Last gear of a small wheel drive, fixed on the wheel's axle inside a closed gearbox. Heights in mm from the motor's face.
- Driven by a 13-tooth spur gear of acetal, module 0.6, 20 degrees, profile shift +0.25, on a shaft 18.6 away; its teeth lie at 9.3 to 13.9.
- Reduction in this stage: 49 to 13.
- Axle 5 mm, knurled from 10.3 to 13.9.
- Torque 0.22 N m running, 0.5 N m for seconds, both ways, at 87 rpm.
- Room: radius 15.7; another gear turns below 9.3, and the cover's inside is at 14.3.
- It should run quietly in a living room.
- We need 200,000 a year.

At 200,000 a year and these loads a moulded acetal gear is the natural choice: it runs quietly and leaves the tool finished. Its partner is acetal too, a pair that wears and squeaks when dry, so the teeth must be greased at assembly, with a grease that suits acetal.

The ratio asks for 49 teeth, and the shaft distance for a shift of -0.25 to match the small gear's +0.25. That makes the tip radius 15.15, which leaves 0.55 to the case. The gear fills 10.3 to 14.0, so it clears the gear below by 1.0 and the cover by 0.3, and 3.6 of its width is in mesh.

At 0.5 N m the tooth force is 0.5 / 0.0147 = 34 N. With a form factor of 0.38 the root sees 34 / (3.6 x 0.6 x 0.38) = 41 MPa, acceptable for seconds if the roots are rounded. In sharp corners acetal cracks under a load that reverses, so the roots have a radius of 0.2, which stays clear of the small gear's tips.

The bore is 4.94, so the knurl bites over its length. A ring-shaped recess, 1.3 deep, thins the web to 2.4 and keeps the rim from sinking as it cools.

CAD program (build123d, mm):

```python
"""Axle gear."""

import math
from build123d import *

DRAFT = 0.6
SIDES = (1, -1)  # the two flanks of a tooth
MODULE = 0.6
BIG_TEETH = 49
SHIFT = 0.25
ROOT_FILLET = 0.2  # acetal cracks from sharp roots
LAYERS = (2.5, 6.3, 10.3)
CASE_RIM = 14.3
AXLE_D = 5


def polar(r, angle, about=(0, 0)):
    return about[0] + r * math.cos(math.radians(angle)), about[1] + r * math.sin(math.radians(angle))


def discs(d, *centres):
    with BuildSketch() as s:
        with Locations(*(centres or [(0, 0)])):
            Circle(d / 2)
    return s.sketch


def outline(*corners):
    """A polygon; a corner (x, y, r) is rounded."""
    area = sum(a[0] * b[1] - b[0] * a[1] for a, b in zip(corners, corners[1:] + corners[:1]))
    with BuildSketch() as s:
        Polygon(*[c[:2] for c in corners[::1 if area > 0 else -1]], align=None)
        for x, y, r in (c for c in corners if len(c) > 2):
            fillet(s.vertices().sort_by_distance((x, y, 0))[0], r)
    return s.sketch


def teeth(module, count, shift, root_fillet):
    """Involute teeth, 20 degrees, thinned by 0.08 module, with rounded roots; one tooth points along +x."""
    pressure = math.radians(20)
    base, tip, root = module * count / 2 * math.cos(pressure), module * (count / 2 + 1 + shift), module * (count / 2 - 1.25 + shift)
    involute = lambda a: math.tan(a) - a
    half = lambda r: math.degrees((math.pi / 2 + 2 * shift * math.tan(pressure) - 0.08) / count + involute(pressure) - involute(math.acos(min(base / r, 1))))
    with BuildLine() as tooth:
        for side in SIDES:
            ThreePointArc(*[polar(r, side * half(r)) for r in (root, (max(base, root) + tip) / 2, tip)])
        Line(polar(tip, -half(tip)), polar(tip, half(tip)))
        Line(polar(root, half(root)), polar(root, 360 / count - half(root)))
    sharp = Face(Wire([edge.rotate(Axis.Z, 360 * k / count) for k in range(count) for edge in tooth.edges()]))
    return sharp.fillet_2d(root_fillet, sharp.vertices().sort_by_distance((0, 0, 0))[:2 * count])  # the innermost corners are the roots


def prisms(sketches, z0, z1, draft=DRAFT, on=Plane.XY):
    """Sketches extruded from the height z0, where they have their size, to z1, narrowing by the draft."""
    faces = [f if f.normal_at().Z > 0 else -f for s in (sketches if isinstance(sketches, list) else [sketches]) for f in s.faces()]
    solids = [Solid.extrude_taper(f, (0, 0, abs(z1 - z0)), draft) if draft else Solid.extrude(f, (0, 0, z1 - z0)) for f in faces]
    return [on.offset(z0).location * (s if s.center().Z * (z1 - z0) > 0 else s.mirror(Plane.XY)) for s in solids]


def spun(profile, arc=360, start=0):
    """A profile of (radius, height) corners, revolved about z."""
    return Rot(0, 0, start) * Solid.revolve(Plane.XZ * outline(*profile).face(), arc, Axis.Z)


def pad(sketches, z0, z1, draft=DRAFT, on=Plane.XY):
    add(prisms(sketches, z0, z1, draft, on))


def pocket(sketches, mouth, floor, draft=DRAFT, on=Plane.XY):
    add(prisms(sketches, mouth, floor, draft, on), mode=Mode.SUBTRACT)


def slab(sketches, z0, z1, on=Plane.XY):
    """A pad too low to need draft."""
    pad(sketches, z0, z1, 0, on)


def pierce(sketches, z0, z1, on=Plane.XY):
    """An opening too shallow to need draft."""
    pocket(sketches, z0, z1, 0, on)


def remove(solids):
    add(solids, mode=Mode.SUBTRACT)


def ring(outer, inner, z0, z1):
    return spun([(inner / 2, z0), (outer / 2, z0), (outer / 2, z1), (inner / 2, z1)])


with BuildPart() as gear:
    slab(teeth(MODULE, BIG_TEETH, -SHIFT, ROOT_FILLET), LAYERS[2], CASE_RIM - 0.3)
    remove(ring(23, 10, CASE_RIM - 1.6, CASE_RIM))
    pierce(discs(AXLE_D - 0.06), LAYERS[2], CASE_RIM)

result = gear.part
```
